Between a ball bearing and the aluminium end flange of a motor sits a liner that keeps the bearing's fit when the flange warms up.
- Flange: seat 84 JS7, 17.8 mm deep from its open end to its floor.
- Bearing: 80 mm outside, 18 mm wide. Its outer ring rests on the same floor, and a keeper plate clamps it from the open end, so the liner must not stand out of the seat.
- The liner must stay tight in the flange up to 80 °C.
- Load: 1,730 N across the bearing, from a shaft turning at up to 3,000 rpm.
- The bearing must run true to the flange's spigot. The flange can go back on the lathe with the liner in it.
- One in each motor, 6,000 a year.

Steel grows with the bearing's ring, where bare aluminium would open by about 0.05 mm over 60 K. But the sleeve is bored while the press squeezes it, and as the press eases in the heat it springs open by roughly half as much, 0.025 mm. So it halves the loosening and doesn't end it; the keeper's clamp has to hold the ring from creeping in what is left. I turn the sleeve from C45 tube.

The outside is 84.1 mm, a press of 0.1 mm. With both parts at their loosest limits 0.065 mm is left. Aluminium gains about 0.0009 mm per kelvin on steel at this size, so the fit lasts for some 70 K, to about 90 °C.

The finished bore is 80.01 mm ±0.009, and the wall is about 2 mm. So thin a ring takes the shape of its seat when it is pressed in. The bore is therefore cut to size last, in the flange, true to the spigot. A chamfer at each end, 1.2 mm long, leads the bearing in and gives the boring tool its run-out.

The sleeve is 17.6 ±0.1 mm long, 0.2 mm less than the seat's depth. At the full 17.8 mm it would end flush with the seat, which leaves nothing for tolerances: a sleeve 0.1 mm too long would stand out of the seat, and as the bearing may be 0.12 mm narrow, the keeper could then land on the sleeve and leave the bearing loose. At 17.7 mm, its longest, the sleeve still ends 0.1 mm inside the seat and 0.18 mm below the face of the narrowest bearing, so the keeper clamps the bearing and not the sleeve.

The part in CadQuery (millimetres):

```python
"""Front bearing sleeve, with its bore as finished in the flange; z = 0 is on the seat's floor, +z toward its open end."""

import cadquery as cq

STOCK = 0.5  # radial depth of the chamfers
FRONT_BEARING, FRONT_BEARING_Z = (40, 80, 18), -24  # 6208; where its face at the seat's open end lies along the motor, whose z runs the other way
BEARING_SLEEVE_WALL, BEARING_SLEEVE_PRESS, BEARING_SLEEVE_OVER = 2, 0.1, (0.01, 0.02)  # the last: finished bore over the bearing; only its first value serves here
SLEEVE_LEAD = 1.2
SLEEVE_SHORT = 0.2  # the sleeve ends this far inside the seat, so that at plus 0.1 on its length the keeper still clears it
KEEPER_NIP = 0.2  # the outer ring stands this much over the flange's boss, so that the keeper clamps it
KEEPER_FACE_Z = FRONT_BEARING_Z + KEEPER_NIP

BEARING_FLOOR_Z = FRONT_BEARING_Z + FRONT_BEARING[2]


def sleeve_section(bearing, over, length):
    """From the floor, round the outside, and back down the bore to the chamfer that the boring head runs out in."""
    inner, outer = (bearing[1] + over) / 2, (bearing[1] + BEARING_SLEEVE_PRESS) / 2 + BEARING_SLEEVE_WALL
    return [(inner + STOCK, 0), (outer - STOCK, 0), (outer, 1.5), (outer, length), (inner + STOCK, length), (inner, length - SLEEVE_LEAD), (inner, SLEEVE_LEAD)]


FRONT_SLEEVE = sleeve_section(FRONT_BEARING, BEARING_SLEEVE_OVER[0], BEARING_FLOOR_Z - KEEPER_FACE_Z - SLEEVE_SHORT)

sleeve = cq.Workplane("XZ").polyline(FRONT_SLEEVE).close().revolve(360, (0, 0, 0), (0, 1, 0))

result = sleeve
```
